A survey receiver stands on a pole on the rover's roof. The roof is 2 mm sheet and would flex under it, so the pole needs a base that spreads the load into the two roof beams.

Datum: the pole's axis, x along the rover. The pole's foot is a 38 mm disc with four M3 screws on a 29 mm circle, at 45° to x; they reach 5 mm below the disc. The roof beams offer M4 threads at x ±80, y ±60. The receiver's cable goes down through the roof at x -60, y 25, in a grommet for a 10 mm hole. Rivet heads stand on the roof from x ±132 outward.

The receiver weighs 1.1 kg and its centre is about 450 mm up. Allow for a sideways jolt of 1 g; three guys help, but do not count on them. One a year.

The jolt gives 1.1 x 9.81 x 0.45 = 5 N·m at the foot. That is little for a plate but a lot for 2 mm sheet, so the plate carries it out to the beams' four M4 points.

It is flat 6061-T6, 6 mm thick. That gives the foot's M3 screws their full 5 mm of thread in the plate itself, with no nuts under the roof. Even if only a strip as wide as the foot worked, half the moment on each side would bend it to about 11 MPa.

The plate is 196 mm square, so it takes in all four roof screws and stays well short of the rivet heads. Outline, screw holes and the 10 mm cable hole are laser-cut; the M3 holes are then drilled and tapped.

CAD program (CadQuery, mm):

```python
"""Pole plate."""

import cadquery as cq

CLEAR = {3: 3.4, 4: 4.5, 5: 5.5, 6: 6.6, 8: 9}
ROOF_ROW = 60
POLE_X = 0
POLE_PLATE = 196
POLE_PLATE_T = 6
POLE_PLATE_SCREWS = (160, 2 * ROOF_ROW, 2, 2)
POLE_CABLE_AT = (-60, 25)
FOOT_SCREWS = (29 / 2, 45, 360, 4)


def make_pole_plate():
    return (
        cq.Workplane("XY")
        .rect(POLE_PLATE, POLE_PLATE)
        .extrude(POLE_PLATE_T)
        .edges("|Z")
        .fillet(3)
        .faces(">Z")
        .workplane(origin=(0, 0, POLE_PLATE_T))
        .rarray(*POLE_PLATE_SCREWS)
        .hole(CLEAR[4])
        .faces(">Z")
        .workplane(origin=(0, 0, POLE_PLATE_T))
        .pushPoints([(POLE_CABLE_AT[0] - POLE_X, POLE_CABLE_AT[1])])
        .hole(10)
        .faces(">Z")
        .workplane(origin=(0, 0, POLE_PLATE_T))
        .polarArray(*FOOT_SCREWS)
        .hole(3)
    )


result = make_pole_plate()
```
